In a robot's shoulder drive, a hollow shaft must carry a frameless motor's rotor and turn the input of a strain wave reducer. Take the reducer's input end face as zero and measure away from it. That end is 54 mm across, with a 36 mm bore and six M4 threads on a 45 mm circle. The rotor ring (bore 72) lies from 3 to 32 mm, a 60 x 78 x 10 mm bearing from 40.5 to 50.5, and an encoder ring (bore 58) from 56.5 to 62.5. A fixed 34 mm cable tube passes through everything. The reducer sets the shaft's axial place. The motor peaks at 12 N m, turns at 3,750 rpm and runs hot; 400 shafts a year are needed.

All the seats must share one axis, so this is a turned part. I choose C45 because it grows with heat like the steel rings on it, which keeps the thin bonded joints even.

A 6 mm web with a 36 mm bore takes the six screws, and a rim reaches 3 mm over the reducer's 54 mm end to centre it. Behind the web the inside opens to 54 mm, which saves inertia and lets the screws in from the far end.

The rotor stands against a 3 mm collar and is bonded on a 71.96 mm seat. 12 N m at 36 mm radius is 333 N over some 6,500 mm² of bond, 0.05 MPa. The bearing seat is 59.96 mm, also for bonding. Its shoulder stops 0.5 mm short of the bearing, since the reducer already places the shaft and a second stop would fight it. The encoder ring rests on a step of its own, where the wall is still 2 mm.

The model, in build123d:

```python
"""Shoulder rotor shaft.

z = 0 is the seat of the reducer's flange. The reducer's input end face lies at z = -39.5, and distances from it run downward.
"""

import math
from types import SimpleNamespace as Sizes
from build123d import *

INNER_L = 475
FINS_TOWARD, AHEAD = -90, 180  # the base's x points to its fins, and the arm's zero away from them
SHOULDER_POSE, ELBOW_POSE = 16.3, 90.6
DOWN = (Align.CENTER, Align.CENTER, Align.MAX)
LEAD_IN = 0.5
CLEAR = {2.5: 2.9, 3: 3.4, 4: 4.5, 5: 5.5, 6: 6.6, 8: 9}


def polar(r, angle):
    return r * math.cos(math.radians(angle)), r * math.sin(math.radians(angle))


def circle(d, count, start=0):
    """Points on a bolt circle."""
    return [polar(d / 2, start + 360 * k / count) for k in range(count)]


def pair(*points):
    """Each point and its twin on the other side of the x axis."""
    return [(x, side * y) for x, y in points for side in (1, -1)]


def level(z, x=0, y=0):
    """A face that looks up."""
    return Plane((x, y, z), x_dir=(1, 0, 0), z_dir=(0, 0, 1))


def outline(corners, plane=Plane.XY):
    """A face through corners (x, y), or (x, y, radius) where one is rounded."""
    edges, ends = [], []
    for before, here, after in zip(corners[-1:] + corners[:-1], corners, corners[1:] + corners[:1]):
        at = Vector(here[:2])
        if len(here) == 2 or not here[2]:
            ends.append((at, None, at))
            continue
        a, b = (Vector(before[:2]) - at).normalized(), (Vector(after[:2]) - at).normalized()
        half = math.radians(a.get_angle(b)) / 2
        run = here[2] / math.tan(half)
        ends.append((at + a * run, at + (a + b).normalized() * (here[2] / math.sin(half) - here[2]), at + b * run))
    for (start, mid, end), following in zip(ends, ends[1:] + ends[:1]):
        if mid is not None:
            edges.append(Edge.make_three_point_arc(start, mid, end))
        if (following[0] - end).length > 1e-6:
            edges.append(Edge.make_line(end, following[0]))
    return plane * Face(Wire(edges))


def spun(profile, x=0, seam=0):
    """A solid of revolution from corners (r, z) about the upright axis at x."""
    return Pos(x, 0, 0) * Rot(0, 0, seam) * Solid.revolve(outline(profile, Plane.XZ), 360, Axis.Z)


def bored(plane, points, d, depth):
    """Cuts flat-bottomed or through holes into the part being built, from a face inward."""
    with Locations(*(plane * Pos(*p) for p in points)):
        Cylinder(d / 2, depth, align=DOWN, mode=Mode.SUBTRACT)


HUB_Z = 390
ELBOW_Z = 510
SHOULDER = Sizes(name="Shoulder", seat_z=355, flange=147, flange_t=11, pcd=132, m=5, body=115, depth=32.5, out_z=25, length=65.5, bore=36, shaft=44, out_d=97, out_pcd=72,
                 in_d=54, in_pcd=45, in_m=4, stator=115, stack=25, coil=6.5, gap_d=87, rotor_bore=72, rim=2.8, slots=24, poles=28,
                 journal=60, bearing=78, width=10, housing=122, foot_t=8, web=6, cup=54, tube=34, tube_l=165, lead_r=50, post_pcd=108, pin=(6, 40), pin_z=-18, sensor_way=26)
ELBOW = Sizes(name="Elbow", seat_z=545, flange=115, flange_t=9, pcd=102, m=4, body=90, depth=27.5, out_z=21, length=55.5, bore=29, shaft=35, out_d=76, out_pcd=57,
              in_d=42, in_pcd=35.5, in_m=3, stator=85, stack=23, coil=5.5, gap_d=63, rotor_bore=51, rim=2.2, slots=18, poles=20,
              journal=50, bearing=65, width=7, housing=94, foot_t=6, web=5, cup=43, tube=27, tube_l=148, lead_r=38, post_pcd=82, pin=(4, 20), pin_z=-5, sensor_way=-26)
GEAR_SCREWS = 12
ROTOR_SCREWS = 6
PILOT = 2.5
PLATE_GAP = 15
CODE_T = 6
THERMISTOR = 3, 2.5  # its cap is bonded to the end of a coil, and insulates it from the winding
BETWEEN_SCREWS = 180 / GEAR_SCREWS
for j in (SHOULDER, ELBOW):
    j.in_z = j.out_z + 1 - j.length  # the wave generator's end
    j.stack_z = j.in_z - 5 - j.stack
    j.sensor_z = j.stack_z - j.coil - THERMISTOR[1]
    j.floor_z = j.stack_z - j.coil - 3
    j.bearing_z = j.floor_z - 1 - j.width
    j.end_z = j.bearing_z - 4
    j.code_z, j.code_d = j.end_z - 2 - CODE_T, j.bearing - 2
    j.plate_z = j.end_z - PLATE_GAP
    j.reader = pair((j.code_d / 2 + 6.5, 9))
    j.posts = circle(j.post_pcd, 4, 45)
    j.lead, j.sensor = [(0, j.lead_r)], [polar(j.lead_r, j.sensor_way)]  # the motor's cable, and its thermistor's
    j.pins, j.out_pin = pair(polar(j.pcd / 2, BETWEEN_SCREWS)), [polar(j.out_pcd / 2, BETWEEN_SCREWS)]
    j.keepers, j.keeper_z = circle(j.pcd, 2, 90 + BETWEEN_SCREWS), j.flange_t - j.in_m - 0.5


def rotor_shaft_profile(j):
    """The reducer places the shaft; the bearing is bonded where it then stands, 0.5 short of the shoulder."""
    top, seat, pilot, race, code = j.in_z + 3, j.rotor_bore / 2 - 0.02, j.in_d / 2 + 0.01, j.journal / 2 - 0.02, j.journal / 2 - 1.02
    collar = [(seat + 2, j.stack_z - 2), (seat + 2, j.stack_z - 5), (race + 2, j.stack_z - 5)] if j.rotor_bore > j.journal + 4 else [(race + 2, j.stack_z - 2)]
    return [(pilot + LEAD_IN, top), (pilot, top - LEAD_IN), (pilot, j.in_z), (j.bore / 2, j.in_z), (j.bore / 2, j.in_z - j.web), (j.cup / 2, j.in_z - j.web), (j.cup / 2, j.code_z - 1),
            (code - LEAD_IN, j.code_z - 1), (code, j.code_z - 1 + LEAD_IN), (code, j.code_z + CODE_T), (race - 0.3, j.code_z + CODE_T), (race, j.code_z + CODE_T + 0.3),
            (race, j.bearing_z + j.width + 0.5), (race + 2, j.bearing_z + j.width + 0.5), *reversed(collar), (seat, j.stack_z - 2), (seat, top - LEAD_IN), (seat - LEAD_IN, top)]


RING_SEAL = (160, 172, 5)
SKIRT_Z = 384
HUB_SKIRT = 155
ELBOW_OUT_Z = ELBOW.seat_z - ELBOW.out_z
ELBOW_SEAL = (80, 100, 10)
SHOULDER.stop_r, SHOULDER.buffer_arc, ELBOW.stop_r, ELBOW.buffer_arc = SHOULDER.pcd / 2, 4.5, 60, 3  # a buffer's arc lies between the middles of its round ends
SHOULDER.track, ELBOW.track = (HUB_SKIRT, RING_SEAL[0], HUB_Z - SKIRT_Z), (ELBOW.out_d, ELBOW_SEAL[0], ELBOW_OUT_Z + PILOT - ELBOW_Z)
BASE = Rot(0, 0, FINS_TOWARD)
INNER = BASE * Rot(0, 0, AHEAD + SHOULDER_POSE)
OUTER = INNER * Pos(INNER_L, 0, 0) * Rot(0, 0, ELBOW_POSE)
OVER = Rot(180, 0, 0)
SHOULDER.at, ELBOW.at = BASE * Pos(0, 0, SHOULDER.seat_z), OUTER * Pos(0, 0, ELBOW.seat_z) * OVER
SHOULDER.out_at, ELBOW.out_at = INNER * Pos(0, 0, SHOULDER.seat_z), INNER * Pos(INNER_L, 0, ELBOW.seat_z) * OVER
j = SHOULDER

with BuildPart() as shaft:
    add(spun(rotor_shaft_profile(j)))
    bored(level(j.in_z), circle(j.in_pcd, ROTOR_SCREWS), CLEAR[j.in_m], j.web)

result = shaft.part
```
